This part joins a ball nut to a hollow rod and guides both in a 40 mm barrel, with 2.46 kN of thrust either way, in a crash on its front end too, and 2.3 N m of torque. Measured forward from the nut's shoulder, its M26 x 1.5 nose ends at 12 mm and takes its grease there; a 16 mm screw runs through. The rod's end stands at 20 mm, with 21 mm of M28 x 1.5 thread, 3 mm of relief and then the 30 mm diameter. The part also carries two split wear rings (37 mm bore, 8 mm wide), a magnet band (33 mm bore, 4 mm wide), two keys at left and right, centred at 22 mm (6 x 18 x 6.2 mm, to reach 22.2 mm from the axis), and underneath, at 14.5 mm, a grease nipple with a 4 mm shank and 1 mm head. 500 a year.

It is turned from 6061-T6. The outside, the grooves and the rod's seat come in one chucking, so the rod runs true to the wear rings.

The body is 39 mm across and 49 mm long. A 3 mm web separates the two threads and stops the rod. Push shears it with 2,457 / (π × 26.5 × 3) = 10 MPa. Behind the web, 5 mm of free room takes grease from the nipple, and the web's 17.5 mm bore lets the screw carry it along.

The wear rings sit at 2 and 33 mm, spread to keep the piston straight. The magnet's groove leaves 1.5 mm of wall, so it lies ahead of the thread, where only a crash loads it: 2,457 / 148 mm² = 17 MPa.

The key pockets are milled to a floor 16 mm from the axis. Two flats, 36 mm apart, take a spanner; the nipple's head stands on the lower one, inside the bore. Two M4 set screws lock the threads, and the rear wear ring covers one of them.

The model, in CadQuery:

```python
"""Piston."""

import math
import cadquery as cq

RELIEF = 3
RELIEF_OVER = 0.5
LEAD_IN = 0.5
EDGE = 0.3
NUT_NOSE_D = 26
NUT_NOSE_L = 12
PISTON_D, PISTON_L, PISTON_BORE = 39, 49, 17.5
WEB_FROM, WEB_TO, PISTON_PILOT_L = 17, 20, 6  # the room between the nut's nose and the web carries grease along the screw
PISTON_AF, FLATS_Z, FLATS_L = 36, 21.5, 21  # for a 36 mm spanner
NIPPLE_D = 4
NIPPLE_Z = 14.5
RING_BORE = 37
RING_W = 8
RING_Z = (2, 33)
RING_PLAY = 0.2
MAGNET_BORE = 33
MAGNET_W = 4
MAGNET_Z = 43
KEY_W, KEY_L, KEY_H, KEY_FLOOR, KEY_Z = 6, 18, 6.2, 16, 22
NUT_LOCK_Z, ROD_LOCK_Z, PISTON_LOCK_TURN = 6, 28, 45  # set screws
ROD_D = 30
ROD_THREAD_D = 28


def revolved(*points):
    """A round piece about z, through (diameter, z) points."""
    return cq.Workplane("XZ").polyline([(d / 2, z) for d, z in points]).close().revolve(360, (0, 0), (0, 1))


def radial(angle, r, z):
    """A workplane that faces outward at that angle about z."""
    way = cq.Vector(math.cos(math.radians(angle)), math.sin(math.radians(angle)), 0)
    return cq.Workplane(cq.Plane(way * r + cq.Vector(0, 0, z), xDir=(0, 0, 1), normal=way))


pilot = PISTON_L - PISTON_PILOT_L
bore = revolved((0, 0), (NUT_NOSE_D, 0), (NUT_NOSE_D, NUT_NOSE_L),  # M26 x 1.5 for the ball nut
                (NUT_NOSE_D + RELIEF_OVER, NUT_NOSE_L), (NUT_NOSE_D + RELIEF_OVER, WEB_FROM), (PISTON_BORE, WEB_FROM),
                (PISTON_BORE, WEB_TO), (ROD_THREAD_D + RELIEF_OVER, WEB_TO), (ROD_THREAD_D + RELIEF_OVER, WEB_TO + RELIEF),
                (ROD_THREAD_D, WEB_TO + RELIEF), (ROD_THREAD_D, pilot),  # M28 x 1.5 for the rod
                (ROD_D, pilot), (ROD_D, PISTON_L), (0, PISTON_L))
piston = cq.Workplane("XY").circle(PISTON_D / 2).extrude(PISTON_L).cut(bore)
piston = piston.faces("<Z or >Z").edges().chamfer(LEAD_IN)

for floor, start, width in [(RING_BORE, z, RING_W + RING_PLAY) for z in RING_Z] + [(MAGNET_BORE, MAGNET_Z, MAGNET_W + RING_PLAY)]:
    piston = piston.cut(cq.Workplane("XY", origin=(0, 0, start)).circle(PISTON_D).circle(floor / 2).extrude(width))

for angle in (0, 180):
    piston = piston.cut(radial(angle, KEY_FLOOR, KEY_Z).slot2D(KEY_L, KEY_W).extrude(KEY_H))

for angle in (90, 270):
    piston = piston.cut(radial(angle, PISTON_AF / 2, FLATS_Z).box(FLATS_L, PISTON_D, PISTON_D, centered=(True, True, False)))

piston = (
    piston.copyWorkplane(radial(270, PISTON_AF / 2, NIPPLE_Z))
    .cskHole(NIPPLE_D, NIPPLE_D + 2 * EDGE, 90, depth=PISTON_AF / 4)
)

for z in (NUT_LOCK_Z, ROD_LOCK_Z):  # M4
    piston = piston.cut(radial(PISTON_LOCK_TURN, PISTON_BORE / 2, z).circle(4 / 2).extrude(PISTON_D / 2))

result = piston
```
